We need 100,000 lids a year for a power-supply case 86.4 mm wide and 38.5 high; each also closes the leading end, where 6 l/s of cooling air enters through openings of 5 mm at most. From the leading left bottom corner (x back, y right, z up), it rests at z 37.7 on a tray with 0.8 walls, screwed from above at x/y 141/4.5, 176.5/4.5 and 218/36.2 and through the walls at x/z 4.5/30.3 and 83.7/33.5 (both) and 159/33.5 (right). A live 12 V board, top at z 8.6, runs out of the leading end; a bay stud needs a slot 5.4 wide and 9 deep at y 35, its mouth 9 wide and clear down to z 35.2; a fan at y 40.5-80.5 behind x 165.7 stands higher than the lid; a mains socket, top at z 33, must be held down in a panel slot at x 190, y 9.1-28.1; and two earth springs, riveted at x 126, y 51.5 and 69.5, push 4 mm wide humps up at x 150-159.

The lid and the air inlet are one piece of 0.8 mm galvanised steel from a progressive die: the top folds down at the leading end as the grille, which saves a piece and a joint. The grille has 52 square holes of 4.8 mm at 6 mm pitch, about 1,190 mm² open, so 6 l/s enters at some 5 m/s. It ends 1.5 mm above the board, clear of the 12 V copper.

Ears on the grille, a tab on the left and a long skirt on the right go down inside the tray's walls. They carry tapped collars for the side screws, since the bare sheet is too thin for thread. The top holes are countersunk.

A lip bent down at the back fills the top of the socket's slot and ends 0.3 mm above the socket, so it needs no screws. The top is cut away over the fan, and two windows 11 × 4.6 mm let the earth springs through with play all round.

The model, in FreeCAD:

```python
"""Cover. Its output end is bent down as the grille."""

import math

import FreeCAD as App
import Part
from FreeCAD import Vector

T = 0.8  # galvanised sheet, and the inside radius of its bends
W, H = 86.4, 38.5  # mates with the server maker's own bay, whose roof clears the fan and meets the earthing clips
SHORT, LONG, STEP = 190.5, 222.5, 30.5  # inlet face, fan face, and the wall between them
MID = T / 2
ROOF = H - T
RELIEF, RELIEF_DEEP = 1, 3 * T  # slots at the ends of bends
COVER_TAB, SKIRT_Z = (79.5, 88), 30
COVER_SKIRT = (10, 163)  # inside the far wall
COVER_SCREWS = [(141, 4.5), (176.5, 4.5), (218, 36.2)]
GRILLE_SCREW, TAB_SCREW = (4.5, 30.3), (83.7, 33.5)  # x, z
GRILLE_EAR = 8.5
GRILLE_EAR_TOP = 34.3
SKIRT_SCREWS = [TAB_SCREW, (159, TAB_SCREW[1])]  # in the far wall
KEY_Y, KEY_W, KEY_MOUTH, KEY_DEEP = 35, 5.4, 9, 9  # takes the keying stud in the bay's roof
SCREW_SINK, RIVET_SINK = (3.2, 5.2, 120), (2.6, 3.7, 90)  # hole, rim, cone
COLLAR_H = 1  # drawn collars, tapped M3
VENT, VENT_PITCH, VENT_GRID, VENT_Z = 4.8, 6, (13, 4), 22.6  # square openings of the grille
FAN_Y = 60.5
WINDOW_X, WINDOW_Y = 165, (40.2, 81.1)  # the cover is open over the fan
INLET_Y = 18.6
INLET_Z = 19.6
INLET_CUT = (19, 27)
CLIP_W = 4
CLIP_Y, CLIP_WINDOW, CLIP_RIVET = (FAN_Y - 9, FAN_Y + 9), (149, 160), 126
BOARD_Z, BOARD_T, CARD_GAP = 7, 1.6, 1.5  # the gap keeps the case off the output's copper
BOARD_TOP = BOARD_Z + BOARD_T


def level(z):
    """A placement for sketching in x and y; it faces +z."""
    return App.Placement(Vector(0, 0, z), App.Rotation())


def side(y):
    """A placement for sketching in x and z; it faces -y."""
    return App.Placement(Vector(0, y, 0), App.Rotation(Vector(1, 0, 0), 90))


def across(x):
    """A placement for sketching in y and z; it faces +x."""
    return App.Placement(Vector(x, 0, 0), App.Rotation(Vector(1, 1, 1), 120))


def outline(*corners):
    """A face through corners (u, v) or (u, v, radius)."""
    points = [Vector(c[0], c[1], 0) for c in corners]
    turns = []
    for corner, before, point, after in zip(corners, points[-1:] + points, points, points[1:] + points[:1]):
        if len(corner) == 2:
            turns.append([point])
            continue
        r = corner[2]
        a, b = (before - point).normalize(), (after - point).normalize()
        half = a.getAngle(b) / 2
        setback = r / math.tan(half)
        middle = point + (a + b).normalize() * (r / math.sin(half) - r)
        turns.append([point + a * setback, middle, point + b * setback])
    edges = []
    for last, turn in zip(turns[-1:] + turns, turns):
        edges.append(Part.LineSegment(last[-1], turn[0]).toShape())
        if len(turn) == 3:
            edges.append(Part.Arc(*turn).toShape())
    return Part.Face(Part.Wire(edges))


def span(u0, u1, v0, v1, r):
    """A rounded rectangle between these coordinates."""
    return outline((u0, v0, r), (u1, v0, r), (u1, v1, r), (u0, v1, r))


def extruded(plane, face, depth):
    """The face set on plane and extruded along its normal."""
    solid = face.extrude(Vector(0, 0, depth))
    solid.Placement = plane
    return solid


def bent(plane, path, width):
    """Sheet whose middle follows path, width long along the plane's normal."""
    points = [Vector(u, v, 0) for u, v in path]
    normals = [Vector(0, 0, 1).cross((b - a).normalize()) for a, b in zip(points, points[1:])]
    left, right = [], []
    for point, a, b in zip(points, normals[:1] + normals, normals + normals[-1:]):
        for face, s in ((left, 1), (right, -1)):
            corner = point + (a + b) * (s * T / 2 / (1 + a.dot(b)))
            turn = s * a.cross(b).z
            if abs(turn) > 1e-6:
                face.append((corner.x, corner.y, 2 * T if turn < 0 else T))
            else:
                face.append((corner.x, corner.y))
    return extruded(plane, outline(*right, *reversed(left)), width)


near, far, mouth = KEY_Y - KEY_W / 2, KEY_Y + KEY_W / 2, (KEY_Y - KEY_MOUTH / 2, KEY_Y + KEY_MOUTH / 2)
top, foot, start, throat = H - MID, BOARD_TOP + CARD_GAP, RELIEF_DEEP, RELIEF_DEEP + (KEY_MOUTH - KEY_W) / 2
lip, lip_x = (INLET_Y - INLET_CUT[0] / 2 + 0.5, INLET_Y + INLET_CUT[0] / 2 - 0.5), SHORT - MID - 0.3

roof = outline(
    (start, 0, 0.6), (SHORT, 0, 0.6), (SHORT, STEP), (LONG, STEP, 1.5), (LONG, WINDOW_Y[0], 0.6),
    (WINDOW_X - RELIEF_DEEP, WINDOW_Y[0], 0.6), (WINDOW_X - RELIEF_DEEP, W - T - RELIEF_DEEP),
    (COVER_SKIRT[0] - RELIEF, W - T - RELIEF_DEEP, MID), (COVER_SKIRT[0] - RELIEF, W - 1), (start, W - 1),
    (start, mouth[1]), (throat, far, 1.2), (KEY_DEEP, far, 1), (KEY_DEEP, near, 1), (throat, near, 1.2), (start, mouth[0]),
)
slots = [
    span(lip_x + MID - RELIEF_DEEP, SHORT + 2, lip[0] - RELIEF, STEP, MID),
    span(COVER_TAB[0] - RELIEF, COVER_TAB[1] + RELIEF, -2, T + RELIEF_DEEP, MID),
    *[span(*CLIP_WINDOW, y - CLIP_W / 2 - 0.3, y + CLIP_W / 2 + 0.3, MID) for y in CLIP_Y],
]
cover = extruded(level(ROOF), roof, T).cut([extruded(level(ROOF), slot, T) for slot in slots])

cover = cover.multiFuse([
    bent(across(COVER_TAB[0]), [(4, top), (T + MID, top), (T + MID, SKIRT_Z)], COVER_TAB[1] - COVER_TAB[0]),
    bent(across(COVER_SKIRT[0]), [(W - 4, top), (W - T - MID, top), (W - T - MID, SKIRT_Z)], WINDOW_X - RELIEF_DEEP - COVER_SKIRT[0]),
    bent(side(lip[1]), [(SHORT - 4, top), (lip_x, top), (lip_x, INLET_Z + INLET_CUT[1] / 2 + 0.2)], lip[1] - lip[0]),  # traps the inlet
    bent(side(WINDOW_Y[1]), [(WINDOW_X - 4, top), (WINDOW_X - MID, top), (WINDOW_X - MID, H - 4)], WINDOW_Y[1] - WINDOW_Y[0] - 2),
    bent(side(W - 1), [(start, top), (MID, top), (MID, GRILLE_EAR_TOP)], W - 2),
    bent(level(foot), [(GRILLE_EAR, T + MID), (MID, T + MID), (MID, W - T - MID), (GRILLE_EAR, W - T - MID)], GRILLE_EAR_TOP - foot),
])

openings = [span(*mouth, ROOF - 2.5, H + 2, 1)]  # passes the head of the keying stud
for y0, y1 in ((-2, T + RELIEF_DEEP), (W - T - RELIEF_DEEP, W + 2)):
    openings.append(span(y0, y1, GRILLE_EAR_TOP, GRILLE_EAR_TOP + RELIEF, MID))
for i in range(VENT_GRID[0]):
    for j in range(VENT_GRID[1]):
        y = W / 2 + (i - (VENT_GRID[0] - 1) / 2) * VENT_PITCH
        z = VENT_Z + (j - (VENT_GRID[1] - 1) / 2) * VENT_PITCH
        openings.append(span(y - VENT / 2, y + VENT / 2, z - VENT / 2, z + VENT / 2, 0.5))
cover = cover.cut([extruded(across(0), opening, start) for opening in openings])

# collars tapped M3, which stand inwards from the walls
for y, points, inwards in (
    (2 * T, [GRILLE_SCREW, TAB_SCREW], Vector(0, 1, 0)),
    (W - 2 * T, [GRILLE_SCREW, *SKIRT_SCREWS], Vector(0, -1, 0)),
):
    for x, z in points:
        base = Vector(x, y, z)
        cover = cover.fuse(Part.makeCylinder((3 + T) / 2, COLLAR_H, base, inwards))
        cover = cover.cut(Part.makeCylinder(1.5, 2 * COLLAR_H, base - inwards * COLLAR_H, inwards))

down = Vector(0, 0, -1)
for points, (hole, rim, cone) in (
    (COVER_SCREWS, SCREW_SINK),
    ([(CLIP_RIVET, y) for y in CLIP_Y], RIVET_SINK),  # for the earth springs' rivets
):
    for x, y in points:
        base = Vector(x, y, H)
        cover = cover.cut(Part.makeCylinder(hole / 2, T, base, down))
        cover = cover.cut(Part.makeCone(rim / 2, 0, rim / 2 / math.tan(math.radians(cone / 2)), base, down))

result = cover.removeSplitter()
Part.show(result)
```
